Upper body of a round floor robot, closed over a removable rear tank. Zero is the body's centre at floor level; the nose points to −y. Sizes in mm.

- Carries a Ø295 x 2 glass, top at 76, on 0.5 tape (Ø266 to Ø290).
- Eight 2.9 screws rise from chassis posts, tops at 61: (±84, −115), (±122, −79), (±108, 52), (±107, 103).
- Chassis rim inside the foot: Ø318.8, top at 20.5.
- Openings: camera Ø67.6 at (0, −21.5); Ø17 buttons with Ø19 flanges at (±12.5, −95.5); light pipe Ø3.2 at (0, −90).
- Camera bezel: two Ø2 pins at (±12, −57.5), gate stub at (0, −60.7). Trim ring round the buttons: gate stub at (0, −83.7).
- Hung by 2.2 screws: key board, z 65.7, (±28.5, −95.5); camera bracket, z 56.8, (±14, 21); duct, z 62.3, (27.5, 24), (76.5, −12), (76.5, −44).
- A bumper round the front, with pillars out to 78°, moves 3.5. Its lip begins at Ø307, underside at 74; its ends slant back by 31° from (±153.5, 2.2).
- Tank: 190 wide, lid at 69.5 to be held down; its latch nose, 12 wide, rises to 72 at y 158.
- Right flank: 19 x 12.7 rocker and M8 jack at y 55, z 57 and 38.
- Fan air leaves by the flanks.
- Must survive courier drops.
- 60,000 a year.

One moulding has to locate everything on top and take parcel knocks, so I use injection-moulded PC-ABS, which is tougher than plain ABS.

The deck is 2.2 mm thick with its face at 74 mm, so the glass ends at 76. The groove for the 0.5 mm tape is 0.4 mm deep, so that pressing the glass down onto the deck squeezes the tape by a fifth. A groove of 0.5 mm would leave it no squeeze, and it wouldn't grip where the deck is a little hollow. Once let go, the foam may lift the glass by up to 0.1 mm. A grid of ribs, 1.2 mm wide and 2 mm deep, stiffens the deck without using the height that the parts below need. Screw bosses hang from it to each part's level. PC-ABS cracks at sharp roots under a knock, so bosses and ribs have root radii of 0.5 mm. The ribs' ends slope into the deck, and the six bosses near the rim, where the ceiling is stepped, stand on sloping feet.

At the glass's edge the deck steps up to the rear rim. The step in the ceiling below lies far enough out to leave 2.0 mm of wall there, with over four fifths of the deck's bending strength. With that step 1 mm further in, only 1.2 mm would be left, with under a third of the strength: too thin for knocks on the rim.

The skirt is cut away behind the bumper and over the tank. Both notches widen downward by 3°, so the mould's halves can shut there. Four runners reach down to 69.5 mm and hold the tank's lid shut. A pocket inside the rear rim catches the latch nose.

Six slots in each flank, 28 mm long and with their draft 2.5 mm high at the front and 2.1 mm at the rear, give about 375 mm² a side for the exhaust. Switch and jack sit in a recess, out of the way of knocks. Slides in the mould form both.

The part in build123d (millimetres):

```python
"""Top cover."""

from math import cos, radians, sin, tan
from build123d import *

def polar(radius, angle, centre=(0, 0)):
    return centre[0] + radius * cos(radians(angle)), centre[1] + radius * sin(radians(angle))


def off_nose(radius, angle):
    """A place on the rim, by its angle from the nose."""
    return polar(radius, angle - 90)


def both(*places):
    """Places on the left, and their twins on the right."""
    return [(side * x, y) for x, y in places for side in (1, -1)]


WALL, THIN, RIB, DRAFT = 2.2, 1.8, 1.2, 0.6
COVE, RIB_COVE = 1, 0.5  # inside radii between walls, and at the roots of ribs and bosses
SHUT_OFF = 3  # the lean of an edge along which the mould's halves shut on each other
BIG, SMALL = 2.9, 2.2  # tapping screws
PILOT = {BIG: 2.3, SMALL: 1.75}
TIGHT = 0.06
HEIGHT = 76
GLASS_R, GLASS_T = 147.5, 2
GLASS_TAPE_R, GLASS_TAPE_T = (133, 145), 0.5
GLASS_TAPE_GROOVE = 0.4  # its depth; the glass squeezes the tape by a fifth
DECK = HEIGHT - GLASS_T
CEILING = DECK - WALL
RIB_Z = CEILING - 2
LEDGE_R, LEDGE_Z = 152.4, 72.5
SHELL_R, SHELL_EDGE_Z, SHELL_FOOT = 161.3, 73.9, 18
SHELL_START, END_SLANT = (153, 14), 31
COVER_SCREWS, COVER_SEAT = both((84, -115), (122, -79), (108, 52), (107, 103)), 61
DECK_VENT = (0, 42)  # lets the air out from under the glass
VENT_Y, VENT_Z = (76, 104), range(34, 63, 5)
PANEL_X, PANEL_Y, ROCKER_Z, JACK_Z = -143, 55, 57, 38
BEZEL_R, BEZEL_Y = 38, -23.7
BEZEL_PINS = both((12, -57.5))
BEZEL_GATE = (0, BEZEL_Y - BEZEL_R + 1)  # a tab under its rim
BRACKET_SCREWS = both((14, 21))
BRACKET_Z = 55
TRIM, TRIM_Y = (52, 26), -95.5
BUTTONS = both((12.5, TRIM_Y))
BUTTON_R = 8.5
LAMP = (0, -90)
TRIM_GATE = TRIM[1] / 2 - 1.2  # under the ring
KEY_BOARD_Z = 64.1
KEY_SCREWS = both((28.5, TRIM_Y))
BOARD_T = 1.6
RIM_R = 159.4
DUCT_EAR_Z = 60.5
DUCT_SCREWS = [(27.5, 24), (76.5, -12), (76.5, -44)]
UNIT_HALF = 95
UNIT_FRONT = 41.5
UNIT_TOP = 69.5
RUNNERS = (22, 64)
CATCH_AT = (0, 156)


def discs(places, radius):
    with BuildSketch() as s:
        with Locations(*places):
            Circle(radius)
    return s.sketch


def disc(radius, at=(0, 0)):
    return discs([at], radius)


def outline(*corners, r=0):
    """A polygon. A third number on a corner rounds it; r rounds the others."""
    turning = sum(a[0] * b[1] - b[0] * a[1] for a, b in zip(corners, corners[1:] + corners[:1]))
    with BuildSketch() as s:
        Polygon(*[c[:2] for c in (corners if turning > 0 else corners[::-1])], align=None)
        for c in corners:
            if radius := c[2] if len(c) > 2 else r:
                fillet(s.vertices().sort_by_distance((*c[:2], 0))[0], radius)
    return s.sketch


def rect(x0, y0, x1, y1, r=0):
    return outline((x0, y0), (x1, y0), (x1, y1), (x0, y1), r=r)


def plate(size, at=(0, 0), r=0, turned=0):
    return Pos(*at) * Rot(0, 0, turned) * rect(-size[0] / 2, -size[1] / 2, size[0] / 2, size[1] / 2, r)


def union(sketches):
    first, *rest = sketches
    return first + rest if rest else first


def nose_sector(angle):
    edge = off_nose(200, angle)
    return outline((0, 0), (-edge[0], edge[1]), (-edge[0], -200), (edge[0], -200), edge)


def slanted_half(through, way, shift=0):
    """All that lies behind (way 1) or ahead of (way -1) the slanted joint between bumper and rear shell."""
    inner, outer = (polar(d, END_SLANT, (through[0], through[1] + shift)) for d in (-15, 25))
    return outline(inner, outer, (outer[0], way * 180), (-outer[0], way * 180), (-outer[0], outer[1]), (-inner[0], inner[1]))


SIDE = Plane.YZ


def prism(sketch, start, end, angle=DRAFT, on=Plane.XY):
    """The sketch extruded from start to end, narrowing by the draft angle as it goes."""
    solids = []
    for face in sketch.faces():
        solid = Solid.extrude(face.moved(Pos(0, 0, start)), (0, 0, end - start))
        if angle:
            sides = [f for f in solid.faces() if abs(f.normal_at().Z) < 0.5]
            solid = solid.draft(sides, Plane((0, 0, start), z_dir=(0, 0, end - start)), angle)
        solids.append(solid.moved(on.location))
    return solids


def revolved(profile, at=((0, 0),), on=Plane.XY):
    """A profile of (r, z) corners turned about upright axes."""
    solid = Solid.revolve(outline(*profile).face().moved(Plane.XZ.location), 360, Axis.Z).rotate(Axis.Z, 97)
    return [solid.moved(on.location * Pos(*place)) for place in at]


def common(solids, others):
    return [piece for a in solids for b in others if (found := a & b) for piece in found.solids()]


def pad(sketch, start, end, angle=DRAFT, on=Plane.XY):
    add(prism(sketch, start, end, angle, on))


def pocket(sketch, start, end, angle=DRAFT, on=Plane.XY):
    add(prism(sketch, start, end, angle, on), mode=Mode.SUBTRACT)


def edges_at(shape, level, on=Plane.XY):
    return [edge for edge in shape.edges() if all(abs(on.to_local_coords(edge @ t).Z - level) < 0.001 for t in (0, 0.4, 1))]


def cove(part, radius, *places):
    """Rounds the inside corner that lies nearest to each place, as far as it runs on smoothly."""
    fillet([part.edges().sort_by_distance(place)[0] for place in places], radius)


def turn(*profile, at=((0, 0),), on=Plane.XY, mode=Mode.ADD):
    add(revolved(profile, at, on), mode=mode)


def holes(places, d, start, end, on=Plane.XY, lead=0.0, angle=0):
    """Holes with a lead-in chamfer at the start; drafted ones have their size at half depth."""
    step, flare = lead if end > start else -lead, abs(end - start) / 2 * tan(radians(angle))
    mouth = [(d / 2 + flare + lead, start), (d / 2 + flare, start + step)] if lead else [(d / 2 + flare, start)]
    turn((0, start), *mouth, (d / 2 - flare, end), (0, end), at=places, on=on, mode=Mode.SUBTRACT)


def pilots(places, screw, start, end, on=Plane.XY):
    """Cored holes for tapping screws."""
    holes(places, PILOT[screw], start, end, on, 0.2, 0.8)


def pegs(places, radius, root, tip, on=Plane.XY, angle=1):
    """Drafted posts that have this radius at the tip."""
    turn((0, root), (radius + abs(tip - root) * tan(radians(angle)), root), (radius, tip), (0, tip), at=places, on=on)


def posts(places, radius, root, tip, on=Plane.XY, blend=RIB_COVE):
    """Pegs that run into the face they stand on with a radius."""
    foot, sunk = radius + abs(tip - root) * tan(radians(1)), root - 0.5 if tip > root else root + 0.5
    turn((0, sunk), (foot + blend + 0.1, sunk), (foot + blend + 0.1, root), (foot, root, blend), (radius, tip), (0, tip), at=places, on=on)


def bosses(places, screw, root, tip, depth, on=Plane.XY, radius=None):
    """Screw bosses with cored pilot holes."""
    posts(places, radius or screw + 0.2, root, tip, on)
    pilots(places, screw, tip, tip + (depth if root > tip else -depth), on)


def cover_notches():
    """The openings in the cover's skirts: behind the bumper, and for the water unit. Both widen downward."""
    front, rear = nose_sector(80) & rect(-170, -180, 170, -22), rect(-UNIT_HALF - 0.5, 118, UNIT_HALF + 0.5, 167)
    return prism(front, 68, SHELL_FOOT - 2, -SHUT_OFF) + prism(rear, UNIT_TOP + 0.3, SHELL_FOOT - 2, -SHUT_OFF)


def cover_ports(side):
    """Exhaust slots in each flank; on the right also the recess for rocker switch and jack."""
    slots = union([rect(VENT_Y[0], z - 1.3, VENT_Y[1], z + 1.3, 1) for z in VENT_Z])
    ports = prism(slots, side * 146, side * 117, on=SIDE)
    if side < 0:
        recess = prism(rect(PANEL_Y - 12.5, 28, PANEL_Y + 12.5, CEILING - 0.2, 2), -166, PANEL_X, on=SIDE)[0]
        ports += [recess.fillet(COVE, edges_at(recess, PANEL_X, SIDE))]
        ports += prism(plate((19 - TIGHT, 12.7 - TIGHT), (PANEL_Y, ROCKER_Z)) + disc(4.1, (PANEL_Y, JACK_Z)), PANEL_X, PANEL_X + 3, 0, SIDE)
    return ports


def glass_tape_ring(grow=0):
    return disc(GLASS_TAPE_R[1] + grow) - disc(GLASS_TAPE_R[0] - grow)


with BuildPart() as p:
    turn((0, DECK), (GLASS_R, DECK), (GLASS_R + 0.1, LEDGE_Z), (LEDGE_R, LEDGE_Z, 0.5), (LEDGE_R + 0.55, 22), (0, 22))
    # Rear shell: a border beside the glass, a groove, and the sloping rim
    rim = [(GLASS_R - 1, SHELL_FOOT), (GLASS_R - 1, DECK), (GLASS_R + 0.3, DECK), (GLASS_R + 0.4, 75.5), (151.2, 75.5), (151.5, 74.4), (152.2, 74.4), (152.5, HEIGHT),
           (153.3, HEIGHT), (SHELL_R, SHELL_EDGE_Z, 0.9), (SHELL_R + 0.8, SHELL_FOOT)]
    add(common(revolved(rim), prism(slanted_half(SHELL_START, 1), SHELL_FOOT, HEIGHT + 1)))
    turn((0, CEILING), (145.6, CEILING), (145.7, LEDGE_Z - 2), (LEDGE_R - 2.1, LEDGE_Z - 2, COVE), (LEDGE_R - 1.5, 17), (0, 17), mode=Mode.SUBTRACT)
    room = [(140, CEILING), (148.6, CEILING), (149.8, 73.3), (150, 73.3), (151, 72.3), (152.6, 72.3), (154, 73.4), (SHELL_R - WALL, 72.2, COVE), (SHELL_R - WALL + 0.8, 17), (140, 17)]
    add(common(revolved(room), prism(slanted_half(SHELL_START, 1, 3.1), 17, HEIGHT)), mode=Mode.SUBTRACT)
    add(common(revolved([corner[:2] for corner in room]), prism(plate((15, 10), CATCH_AT), UNIT_TOP, HEIGHT)), mode=Mode.SUBTRACT)  # for the catch's nose
    pocket(disc(RIM_R + 0.3), 17, 22)
    add(cover_notches(), mode=Mode.SUBTRACT)
    # Stiffening ribs with rounded roots and sloping ends; four of them carry runners that press the tank's lid onto its seal
    grid = [rect(x - RIB / 2, -150, x + RIB / 2, 150) for x in (-90, -44, 44, 90)] + [rect(-150, y - RIB / 2, 150, y + RIB / 2) for y in (-116, -78, 33, 72, 112)]
    grid += [rect(x - RIB / 2, 33, x + RIB / 2, 150) for x in (*RUNNERS, *(-x for x in RUNNERS))]
    cells = [cell.fillet(RIB_COVE, edges_at(cell, CEILING)) for cell in prism(rect(-149, -149, 149, 149) - union(grid), RIB_Z - 1, CEILING, 0)]
    slab, = revolved([(0, RIB_Z), (143, RIB_Z), (145, CEILING + 0.5), (0, CEILING + 0.5)])
    add(slab.cut(*cells).solids())
    for x, end in both(*((x, (143**2 - x**2) ** 0.5) for x in RUNNERS)):
        pad(outline((UNIT_FRONT - 1.5, RIB_Z + 1), (UNIT_FRONT + 3, UNIT_TOP), (end - 8, UNIT_TOP), (end - 3.5, RIB_Z + 1)), x - RIB / 2, x + RIB / 2, 0, SIDE)
    # Near the rim the ceiling is stepped; sloping feet give the bosses there a level face to stand on
    pegs(COVER_SCREWS[:4], 3.9, CEILING + 0.4, LEDGE_Z - 2, angle=30)
    pegs(COVER_SCREWS[-2:], 4, DECK - 0.5, CEILING, angle=30)
    bosses(COVER_SCREWS[:4], BIG, LEDGE_Z - 2, COVER_SEAT, 10)
    bosses(COVER_SCREWS[4:], BIG, CEILING, COVER_SEAT, 10)
    bosses(KEY_SCREWS, SMALL, CEILING, KEY_BOARD_Z + BOARD_T, 6)
    bosses(BRACKET_SCREWS, SMALL, CEILING, BRACKET_Z + THIN, 14)
    bosses(DUCT_SCREWS, SMALL, CEILING, DUCT_EAR_Z + THIN, 9.5)
    # Wall behind the switch recess
    add(common(prism(rect(-165, PANEL_Y - 14.8, PANEL_X + 2.3, PANEL_Y + 14.8, 2), 73.6, 26), revolved([(130, 20), (SHELL_R - 1, 20), (SHELL_R - 1, 73.6), (147, 73.6), (145, 72), (130, 72)])))
    cove(p, COVE, *((*place, ROCKER_Z) for place in (*both((SHELL_R - 3, SHELL_START[1] + 7)), (7 - SHELL_R, PANEL_Y - 14.8))))
    add(cover_ports(1) + cover_ports(-1), mode=Mode.SUBTRACT)
    pocket(disc(33.8, (0, -21.5)) + discs(BUTTONS, BUTTON_R + 1.3) + discs(BEZEL_PINS, 1.1) + disc(3, DECK_VENT), CEILING, DECK, 0)
    pocket(plate((8, 5), LAMP), CEILING, DECK, 0)
    pocket(plate((4.4, 3.6), BEZEL_GATE, 0.5) + disc(1.1, (0, TRIM_Y + TRIM_GATE)), CEILING, DECK, 0)  # for the gate stubs of the camera bezel and the buttons' trim ring
    pocket(glass_tape_ring(0.5), DECK, DECK - GLASS_TAPE_GROOVE, 5)

result = p.part
```
